- Job: turns one crank of a small dancing toy, in fixed phase with two others.
- Datum: the gear's axis, with +x toward the crank's pin.
- Driving gear: 20 teeth, module 0.75, 20 degree pressure angle, 4.3 mm face, centres 15 mm apart. The ratio is 1:1.
- Shaft: steel, 3.0 mm square with 0.3 mm corners and sides parallel to x. It ends at a 4 mm round shoulder, which fixes the gear lengthwise 5.3 mm from the driving gear's rear face.
- Axial room: 5.7 mm between the case floor and the crank's hub, which is 7 mm across.
- Assembly: a jig pin for a 1.4 mm hole stands on +x, 4.3 mm from the axis, and must set the phase.
- Load: 0.44 N m when a child presses on the toy; about 65 rpm otherwise, greased.
- Needed: 300,000 a year.

The ratio and centres call for 20 teeth of module 0.75. At 7.5 mm radius, 0.44 N m puts 59 N on a tooth. Over the full 4.3 mm face that is 59 / (4.3 x 0.75 x 0.32) = 57 MPa, which acetal carries briefly. Acetal also runs well in grease, and injection moulding forms teeth, bore and timing hole in one shot.

The square bore is 2.94 mm, a 0.06 mm press on the shaft, with a lead-in at the shoulder end. A hub stands 1 mm out of the face there. It reaches the shoulder and keeps the teeth off the case floor.

Ring recesses 1.1 mm deep on both faces leave a 2.1 mm web, so the moulding has no thick disc to sink. The 1.4 mm timing hole goes through this web on +x. The teeth are turned half a pitch, so a gap lies on the same line and every gear meshes in the same phase.

The model, in build123d:

```python
"""Crank gear. Its timing hole, and a gap between two teeth, lie on +x under the crank's pin."""

import math
from build123d import *

DRAFT = 1.0
SLIGHT = 0.7
PLAY = 0.2
MODULE = 0.5
BACKLASH = 0.07
COARSE = 0.75
GEAR_TEETH = 20
SQUARE = 3
SQUARE_R = 0.3
TIMING_D, TIMING_R = 1.4, 4.3  # jig pins through the case and the crank gears set their phase
PRESS = 0.06
GEAR_FACE = 4.3
GEAR_HUB = 1
GEAR_RIM = 10.2
CRANK_HUB = 7


def slope(degrees):
    return math.tan(math.radians(degrees))


def flipped(points):
    return [(-x, y) for x, y in reversed(points)]


def both(half):
    """A whole outline from its right half."""
    return [*half, *(p for p in flipped(half) if p[0])]


def shifted(points, dx, dy):
    return [(x + dx, y + dy) for x, y in points]


def oblong(width, height, x=0, y=0):
    return shifted(both([(width / 2, -height / 2), (width / 2, height / 2)]), x, y)


def grown(points, by):
    """The outline with each side moved outward."""
    corners = [Vector(p) for p in points]
    way = math.copysign(1, sum(a.cross(b).Z for a, b in zip(corners, corners[1:] + corners[:1])))
    out = []
    for before, here, after in zip(corners[-1:] + corners, corners, corners[1:] + corners[:1]):
        m, n = (side.normalized().cross(Vector(0, 0, way)) for side in (here - before, after - here))
        moved = here + (m + n) * (by / (1 + m.dot(n)))
        out.append((moved.X, moved.Y))
    return out


def rounded(points, radius=0):
    """A closed wire; each corner takes the radius, or as much of it as its sides allow."""
    corners = [Vector(p) for p in points]
    if not radius:
        return Wire.make_polygon(corners)
    arcs = []
    for before, here, after in zip(corners[-1:] + corners, corners, corners[1:] + corners[:1]):
        a, b = before - here, after - here
        half = math.radians(a.get_angle(b)) / 2
        leg = min(radius / math.tan(half), 0.46 * a.length, 0.46 * b.length)
        middle = (a.normalized() + b.normalized()).normalized() * (leg * (1 - math.sin(half)) / math.cos(half))
        arcs.append((here + a.normalized() * leg, here + middle, here + b.normalized() * leg))
    return Wire([edge for arc, following in zip(arcs, arcs[1:] + arcs[:1]) for edge in (Edge.make_three_point_arc(*arc), Edge.make_line(arc[2], following[0]))])


def prism(points, start, end, radius=0, draft=DRAFT, plane=Plane.XY):
    """The outline, true to size at start and narrowing by the draft toward end, both along the plane's normal."""
    inset = abs(end - start) * slope(draft)
    if not draft:
        return Solid.extrude(plane.offset(start) * Face(rounded(points, radius)), plane.z_dir * (end - start))
    return Solid.make_loft([plane.offset(start) * rounded(points, radius), plane.offset(end) * rounded(grown(points, -inset), radius)], ruled=True)


def rod(start, end, d, draft=0.0):
    """A round body of diameter d at start that widens by the draft toward end."""
    way = Vector(end) - Vector(start)
    plane = Plane(start, z_dir=way)
    return Solid.make_cone(d / 2, d / 2 + way.length * slope(draft), way.length, plane) if draft else Solid.make_cylinder(d / 2, way.length, plane)


def pillar(at, start, end, d, draft=SLIGHT):
    """A rod along z at (x, y)."""
    return rod((*at, start), (*at, end), d, draft)


def polar(at, distance, degrees):
    return at[0] + distance * math.cos(math.radians(degrees)), at[1] + distance * math.sin(math.radians(degrees))


def teeth(count, shift, module):
    """The face of an involute gear of 20 degrees, with a tooth on +x."""
    pressure, pitch = math.radians(20), module * count / 2
    base, root, tip = pitch * math.cos(pressure), pitch - module * (1.25 - shift), pitch + module * (1 + shift) - 0.05 * (count < 12)

    def flank(radius, turn, way):
        roll = math.acos(min(base / radius, 1))
        half = (math.pi / 2 + 2 * shift * math.tan(pressure) - BACKLASH / module) / count + math.tan(pressure) - pressure - math.tan(roll) + roll
        return polar((0, 0), radius, turn + way * math.degrees(half))

    start, edges = max(base, root), []
    for turn in (360 * k / count for k in range(count)):
        edges += [Edge.make_three_point_arc(*(flank(radius, turn, way) for radius in (start, (start + tip) / 2, tip))) for way in (-1, 1)]
        edges += [Edge.make_line(flank(tip, turn, -1), flank(tip, turn, 1)), Edge.make_line(flank(root, turn, 1), flank(root, turn + 360 / count, -1))]
        edges += [Edge.make_line(flank(root, turn, way), flank(start, turn, way)) for way in (-1, 1) if start > root]
    return Face(Wire(edges))


def toothed(count, shift, start, end, module=MODULE):
    with BuildPart() as wheel:
        with BuildSketch(Plane.XY.offset(start)):
            add(teeth(count, shift, module))
        extrude(amount=end - start)
    return wheel.part


def recess(inner, outer, start, end):
    return pillar((0, 0), start, end, outer, -3).cut(pillar((0, 0), start, end, inner, 3))


def square_bore(start, end, plane=Plane.XY):
    """The hole that is pressed on a crank shaft's square, with a lead-in at start."""
    outline, way = oblong(SQUARE - PRESS, SQUARE - PRESS), math.copysign(PLAY, end - start)
    return prism(outline, start, end, SQUARE_R, 0, plane).fuse(prism(outline, start + way, start, SQUARE_R, -45, plane))


def plain_gear(hub_d, turn=0.0):
    with BuildPart() as gear:
        add(Rot(0, 0, turn) * toothed(GEAR_TEETH, 0, 0, GEAR_FACE, COARSE))
        add([recess(hub_d, GEAR_RIM, 0, 1.1), recess(hub_d, GEAR_RIM, GEAR_FACE, GEAR_FACE - 1.1)], mode=Mode.SUBTRACT)
    return gear.part


with BuildPart() as gear:
    add(plain_gear(CRANK_HUB, 180 / GEAR_TEETH))
    add(pillar((0, 0), GEAR_FACE + GEAR_HUB, GEAR_FACE - 1, CRANK_HUB - 0.4))
    add([square_bore(GEAR_FACE + GEAR_HUB, 0), pillar((TIMING_R, 0), 0, GEAR_FACE, TIMING_D, 0)], mode=Mode.SUBTRACT)

result = gear.part
```
